Inside a sealed pod, a camera must sit behind its window and be aimed once, when the pod is built. This part holds it to the pod's front plate, so that plate and camera come out together.

Datum: the plate's back face, z = 0, on the lens axis; y up, and the camera lies toward -z.
- Plate: M3 threads at (±27, -16).
- Lens: up to 36 mm across, reaching right to the plate.
- Camera: 50 mm wide, up to 0.3 kg, its underside 30 mm below the axis. It has two M3 threads there, at z = -32 and -82.
- Room: the pod's floor is at y = -39.5, and 72 mm of width is free between its screw ports. In the zoom pod a wiper motor, 14 mm across, stands at (34, 24) and reaches back to z = -40.
- Aim: about 3 degrees to either side.
- Shocks of 5 g while driving.
- 300 a year, for two kinds of camera with the same base.

The camera needs a floor and the plate a flange, at right angles. I get both from one piece of 2 mm 5052 sheet, laser-cut and bent once.

The floor's top lies 30 mm below the axis, right under the camera, and runs back 104 mm, past the rear screw. It is 66 mm wide and so passes between the pod's screw ports. The flange stands 24 mm high against the plate. A 46 mm arc is cut from its top, which keeps it clear of the lens also when the camera is turned, and two 3.4 mm holes take the screws.

For aiming, the floor has slots instead of round holes, each 3 mm longer than wide, across the axis. Moved opposite ways over their 50 mm spacing, they turn the camera by about 3 degrees.

The lens sets the size of the arc. At 3 degrees its front end, 57 mm ahead of the slots' middle, moves 3 mm sideways. An arc of 40 mm would leave it little over 2, and it would strike the flange at about 2.2 degrees; 46 mm leaves it 5.

In the zoom pod the wiper motor stands 2 mm beside the camera. The camera's body begins 18 mm behind the plate, and its front corner meets the motor at 3 degrees, so the aim ends there on that side.

At 5 g the camera weighs 15 N and acts some 56 mm behind the plate. That is 820 N mm on a section of 66 x 2, or 19 MPa. Level with the screws, the arc and the holes leave 26 mm of the flange's width, and there it is 47 MPa at most, where 5052-H32 bears 160. So it needs no ribs.

The part in build123d (millimetres):

```python
"""Camera sled. From the face plate's back at z = 0"""

import math
from build123d import *

def tan(degrees):
    return math.tan(math.radians(degrees))


def sin(degrees):
    return math.sin(math.radians(degrees))


def corners(x, y):
    return [(x, y), (-x, y), (-x, -y), (x, -y)]


LENS_D, LENS_PLAY = 36, 5  # aiming by 3 degrees moves the lens's front end 3 sideways
SLED_W, SLED_L, SLED_T, CAMERA, CAMERA_SCREWS, SLED_SCREWS = 66, 104, 2, (50, 60, 88), (32, 82), [(27, -16), (-27, -16)]
DOWN = (Align.CENTER, Align.CENTER, Align.MAX)
CLEAR = {2: 2.4, 3: 3.4, 4: 4.5, 5: 5.5, 6: 6.6, 8: 9}  # ISO 273, medium


def profile(points, radius=0):
    """A face through the corners (x, y) or (x, y, radius)."""
    turns = []
    for a, b, c in zip([points[-1], *points], points, [*points[1:], points[0]]):
        r, at = b[2] if len(b) > 2 else radius, Vector(*b[:2])
        back, on = (Vector(*a[:2]) - at).normalized(), (Vector(*c[:2]) - at).normalized()
        half = back.get_angle(on) / 2
        if r and half < 89.9:
            turns.append((at + back * (r / tan(half)), at + (back + on).normalized() * (r / sin(half) - r), at + on * (r / tan(half))))
        else:
            turns.append((at,))
    edges = []
    for turn, following in zip(turns, [*turns[1:], turns[0]]):
        if len(turn) == 3:
            edges.append(Edge.make_three_point_arc(*turn))
        if (following[0] - turn[-1]).length > 1e-6:
            edges.append(Edge.make_line(turn[-1], following[0]))
    face = Face(Wire(edges))
    return face if face.normal_at().Z > 0 else -face


def oblong(w, h, radius=0, at=(0, 0)):
    return profile([(at[0] + x, at[1] + y) for x, y in corners(w / 2, h / 2)], radius)


def across(face, x0, x1, mode=Mode.ADD):
    """Extrudes a side view (y, z) along x."""
    extrude(Plane.YZ.offset(x0) * face, x1 - x0, dir=(1, 0, 0), mode=mode)


def along(face, y0, y1, mode=Mode.ADD):
    """Extrudes a front view (x, z) along y."""
    extrude(Plane.XZ.offset(-y0) * face, y1 - y0, dir=(0, 1, 0), mode=mode)


def drilled(places, d, depth):
    with Locations(*places):
        Cylinder(d / 2, depth, align=DOWN, mode=Mode.SUBTRACT)


def at_height(points, z):
    return [Pos(x, y, z) for x, y in points]


def strip(path, t, radius=0):
    """The section of a bent sheet: one face follows the path, and the metal lies to its left."""
    inside = radius or t
    ways = [(Vector(*b) - Vector(*a)).normalized() for a, b in zip(path, path[1:])]
    near, far = [], []
    for point, before, after in zip(path, [ways[0], *ways], [*ways, ways[-1]]):
        middle, left = (before + after).normalized(), before.cross(after).Z > 0
        shift = Vector(-middle.Y, middle.X) * (t / middle.dot(before))
        near.append((*point, inside + t * left if before != after else 0))
        far.append((point[0] + shift.X, point[1] + shift.Y, inside + t * (not left) if before != after else 0))
    return profile([*near, *reversed(far)])


floor = -CAMERA[1] / 2 - SLED_T
with BuildPart() as sled:
    across(strip([(-8, 0), (floor, 0), (floor, -SLED_L)], SLED_T), -SLED_W / 2, SLED_W / 2)
    drilled([Pos()], LENS_D + 2 * LENS_PLAY, SLED_T)
    drilled(at_height(SLED_SCREWS, 0), CLEAR[3], SLED_T)
    for z in CAMERA_SCREWS:  # slots, for aiming
        along(oblong(CLEAR[3] + 3, CLEAR[3], CLEAR[3] / 2, (0, -z)), floor, floor + SLED_T, Mode.SUBTRACT)

result = sled.part
```
